Branches must not strike the plastic nose of a slope mower, nor its two 80 mm work lamps, which still have to light the ground. The guard closes the front of a hinged cage of 25 mm tube: from a datum where the cage's upright meets its level top rail, that rail runs 830 mm forward, 372 mm to each side of the middle, and turns across the front with 50 mm corners, while a lower tube slopes from 390 forward and 225 down to 535 forward and 365 down. The nose reaches 455 mm down. The lamps sit 125 mm off the middle and 190 mm down, 9 mm behind the front tube's axis; at 585 mm forward, the left side must also take a 6 mm latch pin 415 mm down, loaded with 200 N, and rest on a 20 mm buffer centred 450 mm down. Yearly need: 150.

A single sheet wrapped round the front covers nose and sides without a seam. Its lower edge runs level from the latch round the front, 440 mm down, which leaves only 15 mm at the rim; a front that ended 320 mm down would leave the lowest 135 mm of the nose bare. At full lift the side shift's left hose comes within 5 mm of this edge, so its designer is asked to hold it 20 mm clear. The sheet is 3 mm S235, laser-cut flat and folded with 50 mm corners on its middle line, so it follows the rail above.

The front is closed but for a window before each lamp, 100 mm wide and 120 mm high, and a 15.5 mm gap under the rail, where small chips and thin twigs still pass. Upright slots of 28 mm would let a thinner branch end through to the plastic nose, or to the lamps, which stand only 7 mm behind the sheet.

Each window takes a pane of clear polycarbonate, 120 x 170 x 8 mm, held by four M6 screws. It lies on the outside, where the window's rim backs it; behind the sheet a branch would bend it on to the lamp. At 1 kN it gives 1.6 mm, and the lamp lies 10 mm behind it. The two panes are pieces of their own and are asked of the cage's designer; without them the lamps stand open to branches.

A slotted front that nothing ties to the rail above would also be too weak: 36 mm strips over and under the slots (together 162 mm⁴ over 744 mm) would give 7 mm at about 160 N, even with the corners held fast. So a 25 x 6 mm rib, on edge, crosses the front 370 mm down and runs round both corners on to the sides. Four uprights of the same section, one on either side of each lamp, stand on it and are welded to the sheet and to the rail. All are laser-cut from S235. At 1 kN before a lamp a single upright bends with 148 MPa and the rib with 136 MPa, and the front gives 2.4 mm. Each side has six narrow gills.

With its panes the guard weighs about 20 kg, nearly 8 kg more than a slotted one that ended 320 mm down. Standing open, the cage then needs about 295 Nm of the 307 Nm that its two 600 N gas springs give, and at -10 °C they lose a tenth. Springs of 700 N are asked of the cage's designer, or it could sink on to someone.

Three tabs a side, 20 mm wide, reach up to the rail for welding. The rear and sloping edges meet the upright and the lower tube, and are welded there too.

Each side reaches down past the latch. On the left its 7 mm hole takes the pin, and its lower edge lands on the buffer. At 200 N the pin presses the sheet with only 11 MPa.

The part in build123d (millimetres):

```python
"""Nose guard. x is to the right from the machine's middle, y forward, z up; the brief's datum lies at y = 585, z = 1010."""

import math
from build123d import *

Z = Vector(0, 0, 1)
BEND_RADIUS = {2: 2, 3: 3, 4: 4, 6: 8, 8: 10}  # inside, by thickness
RAIL_X = 380
TUBE_D = 25
TUBE_R = 50
CAGE_X = 372
BELT_Z = 1010
NOSE_Y = 1415
NOSE_T, NOSE_Z, NOSE_TABS = 3, (570, 982), (640, 980, 1300)
NOSE_SIDE = [(597.5, 812, 30), (965.1, 812), (1140, 643.1), (1140, NOSE_Z[0], 8)]
NOSE_GILLS = [((1272 - 38 * k, 858 + 2 * k), (1268 - 17 * k - 2 * k * k, 842 - 27 * k + k * k)) for k in range(6)]
LAMPS, LAMP_WINDOW = [(-125, 820), (125, 820)], 100
PANE_SCREWS = [(x + u, z + v) for x, z in LAMPS for u in (-45, 45) for v in (-74, 74)]  # for a clear pane 120 x 170 x 8 on the outside of each window
RIB_T, RIB_W, RIB_Z, UPRIGHTS = 6, 25, 640, (-195, -55, 55, 195)
LATCH = (1170, 595)
CAGE_REST = (1170, 560)


def outline(points, holes=(), cutouts=()):
    """A sketch: corners (u, v) or (u, v, radius), less round holes (u, v, d) and further outlines."""
    with BuildSketch() as sketch:
        add(rounded(points))
        if holes or cutouts:
            add([Face(Wire.make_circle(d / 2, Plane((u, v, 0)))) for u, v, d in holes] + [rounded(c) for c in cutouts], mode=Mode.SUBTRACT)
    return sketch.sketch


def turns(points, closed):
    """Each corner of a line of (place, radius) as the start, middle and end of its arc."""
    arcs = []
    for k, (p, r) in enumerate(points):
        if not r or not closed and k in (0, len(points) - 1):
            arcs.append((p, None, p))
            continue
        a, b = (points[k - 1][0] - p).normalized(), (points[(k + 1) % len(points)][0] - p).normalized()
        half = math.radians(a.get_angle(b)) / 2
        arcs.append((p + a * (r / math.tan(half)), p + (a + b).normalized() * (r / math.sin(half) - r), p + b * (r / math.tan(half))))
    return arcs


def line_of(points, closed):
    arcs, edges = turns(points, closed), []
    for k, (start, middle, end) in enumerate(arcs):
        if middle is not None:
            edges.append(Edge.make_three_point_arc(start, middle, end))
        if (closed or k < len(arcs) - 1) and (arcs[(k + 1) % len(arcs)][0] - end).length > 1e-4:
            edges.append(Edge.make_line(end, arcs[(k + 1) % len(arcs)][0]))
    return Wire(edges)


def rounded(points):
    if sum(a[0] * b[1] - a[1] * b[0] for a, b in zip(points, [*points[1:], points[0]])) < 0:
        points = points[::-1]
    return Face(line_of([(Vector(p[0], p[1]), p[2] if len(p) > 2 else 0) for p in points], True))


def slot(a, b, w):
    """A slot with round ends, between the centres a and b."""
    along = (Vector(*b) - Vector(*a)).normalized() * (w / 2)
    across = Vector(-along.Y, along.X)
    return [(p.X, p.Y, w / 2) for p in (Vector(*a) - along - across, Vector(*b) + along - across, Vector(*b) + along + across, Vector(*a) - along + across)]


def both(half):
    """An outline from its half on one side of u = 0."""
    return [*half, *[(-p[0], *p[1:]) for p in half[::-1] if p[0]]]


def plate(points, t, holes=(), cutouts=(), on=Plane.XY, mode=Mode.ADD):
    extrude(on * outline(points, holes, cutouts), amount=t, dir=on.z_dir, mode=mode)


def prism(axis, points, a, b, holes=(), cutouts=(), mode=Mode.ADD):
    """An outline, seen along the axis "x", "y" or "z", extruded from a to b on it."""
    on = {"x": Plane.YZ.offset(min(a, b)), "y": Plane.XZ.offset(-max(a, b)), "z": Plane.XY.offset(min(a, b))}[axis]
    plate(points, abs(b - a), holes, cutouts, on, mode)


def bent(axis, line, t, a, b, r=None):
    """Folded sheet from its middle line, seen along the bends."""
    r, corners = r or BEND_RADIUS[t], [Vector(*p[:2]) for p in line]
    ways = [(q - p).normalized() for p, q in zip(corners, corners[1:])]
    faces = {1: [], -1: []}
    for p, before, after in zip(corners, [ways[0], *ways], [*ways, ways[-1]]):
        turn = before.cross(after).Z
        out = Z.cross(before + after) / (1 + before.dot(after)) * (t / 2)
        for side, face in faces.items():
            face.append((p.X + side * out.X, p.Y + side * out.Y, 0 if abs(turn) < 1e-9 else r if turn * side > 0 else r + t))
    prism(axis, faces[1] + faces[-1][::-1], a, b)


def cut(axis, places, d, a, b):
    """Holes along an axis, from a to b."""
    spot = {"x": lambda p, w: (w, *p), "y": lambda p, w: (p[0], w, p[1]), "z": lambda p, w: (*p, w)}[axis]
    add([Solid.make_cylinder(d / 2, abs(b - a), Plane(spot(p, a), z_dir=Vector(spot(p, b)) - Vector(spot(p, a)))) for p in places], mode=Mode.SUBTRACT)


rear, tab_top, front = NOSE_SIDE[0][0], BELT_Z - TUBE_D / 2, NOSE_Y + NOSE_T
tabs = [corner for y in NOSE_TABS[::-1] for corner in ((y + 10, NOSE_Z[1]), (y + 10, tab_top), (y - 10, tab_top), (y - 10, NOSE_Z[1]))]
face = NOSE_Y + NOSE_T / 2
crest = face + RIB_W
with BuildPart() as guard:
    bent("z", both([(CAGE_X, rear), (CAGE_X, NOSE_Y)]), NOSE_T, CAGE_REST[1], BELT_Z, TUBE_R - NOSE_T / 2)
    prism("x", [*NOSE_SIDE, (front, NOSE_Z[0]), (front, NOSE_Z[1]), *tabs, (rear, NOSE_Z[1])], -RAIL_X, RAIL_X, [(*LATCH, 7)], [slot(a, b, 8) for a, b in NOSE_GILLS], Mode.INTERSECT)
    for x, z in LAMPS:
        prism("y", slot((x, z - 10), (x, z + 10), LAMP_WINDOW), NOSE_Y - NOSE_T, front, mode=Mode.SUBTRACT)
    cut("y", PANE_SCREWS, 6.6, NOSE_Y - NOSE_T, front)
    # The cross rib runs round both corners on to the sides; the uprights stand on it and are hollowed to fit the rail
    prism("z", both([(CAGE_X + 16, 1310, 10), (CAGE_X + 16, crest, 60)]), RIB_Z - RIB_T / 2, RIB_Z + RIB_T / 2, cutouts=[both([(CAGE_X, 1300), (CAGE_X, NOSE_Y, TUBE_R)])])
    for x in UPRIGHTS:
        prism("x", [(face, RIB_Z), (face, BELT_Z), (face + 15, BELT_Z), (crest, BELT_Z - 20), (crest, RIB_Z)], x - RIB_T / 2, x + RIB_T / 2, [(NOSE_Y, BELT_Z, TUBE_D)])

result = guard.part
```
